Each side of a work platform is closed by a screwed-in frame with two level rails, and this is the rail.

- It spans two posts whose facing sides are 1,044 mm apart.
- Each end carries a 3 mm plate with an M8 weld nut on its inner side, 14 mm across flats. A screw through the post pulls the plate against it.
- Two uprights of 25 mm square tube are welded between the rails, one next to each post.
- People lean on it and may fall against it: 890 N at mid-span, outward, without yielding.
- It is gripped by hand, painted, and sometimes wet.
- Four per platform, 4,000 a year.

The fall load decides the section. Taken as simply supported between the posts, the rail sees 890 × 1,044 / 4 = 232 N·m. A 25 × 25 × 2 mm tube has a section modulus of about 1,230 mm³, so the stress is 189 MPa. S355 leaves a good margin.

The nut rules out a smaller tube. It measures 16.2 mm across its corners, and a 20 mm tube with the same wall is only 16 mm clear inside. This one has 21 mm.

The length is 1,038 mm, which leaves 3 mm at each end for the nut plates. Both ends are sawn square so that the plates sit flat on the posts. The screws run in along the tube's axis, so its walls need no holes.

The part in CadQuery (millimetres):

```python
"""Side rail."""

import cadquery as cq

SHEET = 3
TRAY_L = 1100
TUBE = 25
WALL, TUBE_R = 2, 3
POST_X = TRAY_L / 2 - SHEET - TUBE / 2
INNER_X = POST_X - TUBE / 2
SIDE_X = INNER_X - SHEET


def tube(length):
    """Square tube along x."""
    bore = (
        cq.Workplane("XY")
        .box(length, TUBE - 2 * WALL, TUBE - 2 * WALL, centered=(False, True, True))
        .edges("|X")
        .fillet(TUBE_R - WALL)
    )
    return (
        cq.Workplane("XY")
        .box(length, TUBE, TUBE, centered=(False, True, True))
        .edges("|X")
        .fillet(TUBE_R)
        .cut(bore)
    )


result = tube(length=2 * SIDE_X)
```
